Behind a robot's waist there is a gap between the moving torso and the fixed hip skirt. A small roof on the torso should hide it from above and keep dropped things out. Dimensions are from the waist axis, with x to the rear and z up, torso upright.

- The torso's back panel is flat at x = 84. It has two pilot holes for 2.9 mm tapping screws at z = 98, 40 mm to each side of the middle.
- A backpack hangs above: its underside is at z = 96, from x = 95 rearward.
- The skirt's rear lip ends at x = 90.5, z = 3. The skirt's side plates reach up to z = 28, 100 mm from the middle.
- The torso leans 10° back and 16° forward. At every angle the part must stay 25 mm from the skirt, so that no finger is crushed.
- One piece a year; only hands brush against it.

A roof with a fixing tab and closed sides folds from one blank, so I use 1.2 mm 5052, laser cut, bent and powder coated white.

The gap runs from plate to plate, about 198 mm, and a roof of 140 mm would leave 29 mm at each end open to a dropped screw. So the roof is 200 mm wide. It falls from z = 88 at the panel to z = 60 at x = 135, about 29°, so things slide off behind the skirt's lip. A tab 96 mm wide turns up against the panel, ahead of the backpack's underside, with two 3.2 mm holes for the screws.

Two cheeks close the sides and stiffen the thin roof. They stand over the skirt's plates, whose top edges end at x = 91, so the cheeks' lower edge sets the finger gap. It runs from z = 72 at the panel down to z = 54 at x = 130. With the torso 10° back these two ends come to x = 96.4, z = 56.1 and x = 137.4, z = 30.6, and the edge between them passes the plates' corners at x = 91, z = 28 by 26.7 mm. The lip is 48 mm away. Cheeks any deeper at the panel would soon break the 25 mm.

The model, in CadQuery:

```python
"""Tail flap."""

import math
import cadquery as cq

SKIN = 1.2
CORNER = 2
LIP = 16
LIP_HOLE = 9
COVER_HOLE = 3.2
BACK = 84
FLAP_Y, FLAP_ROOT, FLAP_TIP, FLAP_LOW = 100, 88, (135, 60), 72
LIP_Y = 48
BEND = 2 * SKIN  # outer radius of every bend, the inner one is SKIN

FLAP_SCREWS = [(s * 40, FLAP_ROOT + LIP_HOLE + 1) for s in (-1, 1)]

root = (BACK + SKIN, FLAP_ROOT)
start = (root[0] + 4, root[1] + 4 * (FLAP_TIP[1] - root[1]) / (FLAP_TIP[0] - root[0]))

# The slope of the flap, and its upward normal, as (x, z)
length = math.dist(root, FLAP_TIP)
along = ((FLAP_TIP[0] - root[0]) / length, (FLAP_TIP[1] - root[1]) / length)
normal = (-along[1], along[0])
turn = math.acos(normal[0])
setback = SKIN * math.tan(turn / 2)

# Sloping plate
slope = cq.Plane(origin=(root[0], 0, root[1]), xDir=(along[0], 0, along[1]), normal=(normal[0], 0, normal[1]))
plate = (
    cq.Workplane(slope)
    .moveTo((setback + length) / 2, 0)
    .rect(length - setback, 2 * (FLAP_Y - BEND))
    .extrude(-SKIN)
)


def on_bend(r, angle):
    """A point (x, z) on the bend between the lip and the plate."""
    return (root[0] + SKIN - r * math.cos(angle), root[1] + setback - r * math.sin(angle))


# Upright lip with its bend
lip_top = FLAP_ROOT + LIP + 1
lip = (
    cq.Workplane("XZ")
    .moveTo(BACK, lip_top)
    .lineTo(*on_bend(BEND, 0))
    .threePointArc(on_bend(BEND, turn / 2), on_bend(BEND, turn))
    .lineTo(*on_bend(SKIN, turn))
    .threePointArc(on_bend(SKIN, turn / 2), on_bend(SKIN, 0))
    .lineTo(root[0], lip_top)
    .close()
    .extrude(LIP_Y, both=True)
    .edges("|X and >Z")
    .fillet(CORNER)
)


def below(p, q):
    """The point on the line from p to q where the side wall meets its bend."""
    f = BEND / ((p[0] - q[0]) * normal[0] + (p[1] - q[1]) * normal[1])
    return (p[0] + f * (q[0] - p[0]), p[1] + f * (q[1] - p[1]))


# Side wall, with its two lower corners rounded
low_tip = (FLAP_TIP[0] - 5, FLAP_TIP[1] - 6)
low_root = (root[0], FLAP_LOW)
wall_start, wall_end = below(start, low_root), below(FLAP_TIP, low_tip)
side = (
    cq.Workplane("XZ", origin=(0, FLAP_Y, 0))
    .polyline([wall_start, wall_end, low_tip, low_root])
    .close()
    .extrude(SKIN)
    .edges("|Y and (<Z or <X)")
    .fillet(CORNER)
)

# Bend between the side wall and the plate
c = math.sqrt(0.5)
side_bend = (
    cq.Workplane(
        cq.Plane(
            origin=(wall_start[0], FLAP_Y - BEND, wall_start[1]),
            xDir=(0, 1, 0),
            normal=(along[0], 0, along[1]),
        )
    )
    .moveTo(SKIN, 0)
    .lineTo(BEND, 0)
    .threePointArc((BEND * c, BEND * c), (0, BEND))
    .lineTo(0, SKIN)
    .threePointArc((SKIN * c, SKIN * c), (SKIN, 0))
    .close()
    .extrude(math.dist(wall_start, wall_end))
)
side = side.union(side_bend)

screws = (
    cq.Workplane("YZ", origin=(BACK, 0, 0))
    .pushPoints(FLAP_SCREWS)
    .circle(COVER_HOLE / 2)
    .extrude(2 * SKIN)
)

flap = plate.union(lip).union(side).union(side.mirror("XZ")).cut(screws)

result = flap
```
